In a servo's gear train this wheel takes drive from a small pinion and passes it to another pinion fixed in its own centre. A fixed hood stands where its hub would be. Heights are from the top of the gear below.

- Driving pinion: 8 teeth, module 0.3, 20°, shift +0.6, 6.6 mm away, from 0 to 1.45 mm high.
- Hood, on the axis: Ø4.6 at the foot, Ø4.27 at its top, 3.1 mm high.
- Carried pinion: steel, starts at 3.15 mm; 9 teeth, module 0.3, shift +0.4, turned down to Ø2.9 up to a shoulder at 4.45 mm. Root Ø2.19, with fillets.
- Neighbours on the axis 6.6 mm away: Ø6.32 from 1.5 mm up, Ø10.86 from 4.75 mm up. Keep at least 0.2 mm from gears above and below.
- Torque: 0.08 N m at stall, about 930 rpm, greased.
- 20,000 a year.

The hood forces a bell: teeth low down, a sleeve round the hood, and a web on top that grips the pinion. The sleeve is Ø6.5 outside and Ø5.1 inside. That leaves about 0.27 mm to the hood at the mouth and 0.19 mm to the neighbour of Ø6.32, with a 0.7 mm wall between.

The centres call for 36 teeth, with a shift of -0.6 to match the pinion. The face is 1.0 mm, which fits between the gears above and below. At 0.08 N m the teeth carry 0.08 / 0.0054 = 15 N, which brass can take, and brass turns, broaches and hobs easily.

The web is 1.2 mm thick. Its hole has the form of the pinion's nine teeth, 0.03 mm tight across the tips and across each tooth (0.015 mm a face), so the teeth carry the torque without a separate key. The keys in the hole end at Ø2.5, clear of the pinion's root fillets. The bell's top edge is chamfered by 0.2 mm.

The model, in build123d:

```python
"""Wheel 2. Bell-shaped, to stand over the fixed hood. z = 0 is the underside of its teeth, 0.25 mm above the top of the gear below."""

import math
from collections import namedtuple
from build123d import *

LEAD_IN = 0.2
Gear = namedtuple("Gear", "teeth module shift stub backlash")
PRESSURE_ANGLE, SHIFT, SMALL_SHIFT, STUB = 20, 0.4, 0.6, 0.2  # the eight-tooth pinion is shifted more, to leave a wall round its bore
WHEEL_2 = Gear(36, 0.3, -SMALL_SHIFT, 0, 0.015)
PINION_2 = Gear(9, 0.3, SHIFT, STUB, 0.008)
FACE_2 = 1.0
SEAT_2 = 2.9
CREST_2 = 2.5
PRESS = 0.03
BELL_D, BELL_BORE, BELL_H, BELL_WEB = 6.5, 5.1, 4.2, 1.2
ON_BASE = (Align.CENTER, Align.CENTER, Align.MIN)


def tip_d(gear):
    return gear.module * (gear.teeth + 2 + 2 * gear.shift - 2 * gear.stub)


def root_d(gear):
    return gear.module * (gear.teeth - 2.5 + 2 * gear.shift)


def flanks(gear, inner_d=None, outer_d=None, grow=0.0, points=3):
    """For each tooth, the points of its rising and its falling flank; one tooth stands on +x. grow: added to each face."""
    angle = math.radians(PRESSURE_ANGLE)
    pitch_r = gear.module * gear.teeth / 2
    base_r = pitch_r * math.cos(angle)
    low, high = (inner_d or root_d(gear)) / 2, (outer_d or tip_d(gear)) / 2
    thickness = gear.module * (math.pi / 2 + 2 * gear.shift * math.tan(angle)) - gear.backlash + 2 * grow

    def half_angle(r):
        roll = math.acos(min(base_r / r, 1))
        return thickness / (2 * pitch_r) + math.tan(angle) - angle - math.tan(roll) + roll

    def point(r, turn):
        return r * math.cos(turn), r * math.sin(turn)

    radii = [low + (high - low) * k / (points - 1) for k in range(points)]
    middles = [2 * math.pi * k / gear.teeth for k in range(gear.teeth)]
    return [([point(r, m - half_angle(r)) for r in radii], [point(r, m + half_angle(r)) for r in radii[::-1]]) for m in middles]


def teeth(gear, **limits):
    """The outline of a spur gear."""
    all_teeth = flanks(gear, **limits)
    with BuildSketch() as outline:
        with BuildLine():
            for (rising, falling), (following, _) in zip(all_teeth, all_teeth[1:] + all_teeth[:1]):
                ThreePointArc(*rising)
                RadiusArc(rising[-1], falling[0], -math.hypot(*rising[-1]))
                ThreePointArc(*falling)
                RadiusArc(falling[-1], following[0], -math.hypot(*falling[-1]))
        make_face()
    return outline.sketch


def keyed_bore(crest_d, seat_d, press=PRESS, flank_play=-PRESS / 2):
    """The toothed hole of a wheel, for the turned-down teeth of its pinion."""
    return dict(inner_d=crest_d, outer_d=seat_d - press, grow=flank_play)


WHEEL_2_BORE = keyed_bore(CREST_2, SEAT_2)

with BuildPart() as wheel:
    extrude(teeth(WHEEL_2), amount=FACE_2)
    Cylinder(BELL_D / 2, BELL_H, align=ON_BASE)
    chamfer(wheel.edges().group_by(Axis.Z)[-1], LEAD_IN)
    Cylinder(BELL_BORE / 2, BELL_H - BELL_WEB, align=ON_BASE, mode=Mode.SUBTRACT)
    extrude(teeth(PINION_2, **WHEEL_2_BORE), amount=BELL_H, mode=Mode.SUBTRACT)

result = wheel.part
```
